- Carries torque from two outside arm plates to one lever inside a lock housing.
- All positions are from the housing's mid-plane; both ends are alike except for the lever.
- Bushes: bore 17 mm, from 13.5 to 22.6 mm.
- Arm plates: 4 mm thick, inner face at 23 mm, 11 mm square hole with 0.3 mm corner radii. Each is clamped by an M8 nut 9.2 mm high on a 1.6 mm washer.
- Lever, at the front only: from 8.2 to 13.2 mm, 18 mm square hole with 2.5 mm corners, its flats parallel to the plates' squares.
- Worst torque 111 Nm, half from each plate.
- 3,000 a year, outdoors.

Everything slides on from the ends, so each step outward is smaller: a 22 mm body, a 17.9 mm square for the lever, 16.85 mm journals, 10.9 mm squares for the plates, then M8 studs.

The small squares are the weakest in torsion. With 55.5 Nm each the stress is 55,500 / (0.208 x 10.9³), about 206 MPa. 42CrMo4 takes that without yielding.

Each plate's square ends at 26.6 mm, 0.4 mm inside the plate's outer face. The washer therefore clamps the plate against the shoulder and not against the shaft, and the grip relieves the square's edges. Reliefs 2.5 mm wide give the threads a clean end. The body's shoulders at 13.3 mm leave 0.2 mm to each bush.

I turn it from bar, with both journals in one chucking so that they run true, then mill the squares and zinc plate it.

The model, in FreeCAD:

```python
"""Arm shaft."""

import FreeCAD as App
import Part
from FreeCAD import Vector

PLAY = 0.2
LOOSE = 0.4
RUNNING = 0.15
THREAD = 8
FACE = 22
WALL = 3
INSIDE = FACE - WALL
PLATE_T = 4
ARM_Z = 23
ARM_FACE = ARM_Z + PLATE_T
SHAFT_D, SHAFT_SQUARE, JOURNAL_D, SEAT_D, SEAT_SQUARE, SQUARE_PLAY = 22, 18, 17, 15.3, 11, 0.1
STUD_END = 44
RELIEF_D, RELIEF_W = 6.4, 2.5
COLLAR_T = 5.5
LEVER_Z = 8.2
SHOULDER = INSIDE - COLLAR_T - PLAY
SEAT_END = ARM_FACE - LOOSE


def turned(*outline):
    """A solid of revolution about z, from (radius, z) corners."""
    points = [Vector(r, 0, z) for r, z in outline]
    profile = Part.Face(Part.makePolygon(points + points[:1]))
    return profile.revolve(Vector(0, 0, 0), Vector(0, 0, 1), 360)


journal, seat = (JOURNAL_D - RUNNING) / 2, (SEAT_D - SQUARE_PLAY) / 2
half = [(SHAFT_D / 2, SHOULDER), (journal, SHOULDER), (journal, ARM_Z), (seat, ARM_Z), (seat, SEAT_END), (RELIEF_D / 2, SEAT_END),
        (RELIEF_D / 2, SEAT_END + RELIEF_W), (THREAD / 2, SEAT_END + RELIEF_W), (THREAD / 2, STUD_END - 1), (THREAD / 2 - 1, STUD_END), (0, STUD_END)]
shaft = turned(*[(r, -z) for r, z in reversed(half)], *half)
for across, low, high in ((SEAT_SQUARE, -ARM_FACE, -ARM_Z), (SEAT_SQUARE, ARM_Z, ARM_FACE), (SHAFT_SQUARE, LEVER_Z, SHOULDER)):
    # squares for the arm plates and the lever
    side = across - SQUARE_PLAY
    square = Part.makeBox(side, side, high - low, Vector(-side / 2, -side / 2, low))
    ring = Part.makeCylinder(SHAFT_D, high - low, Vector(0, 0, low)).cut(square)
    shaft = shaft.cut(ring)

result = shaft
Part.show(result)
```
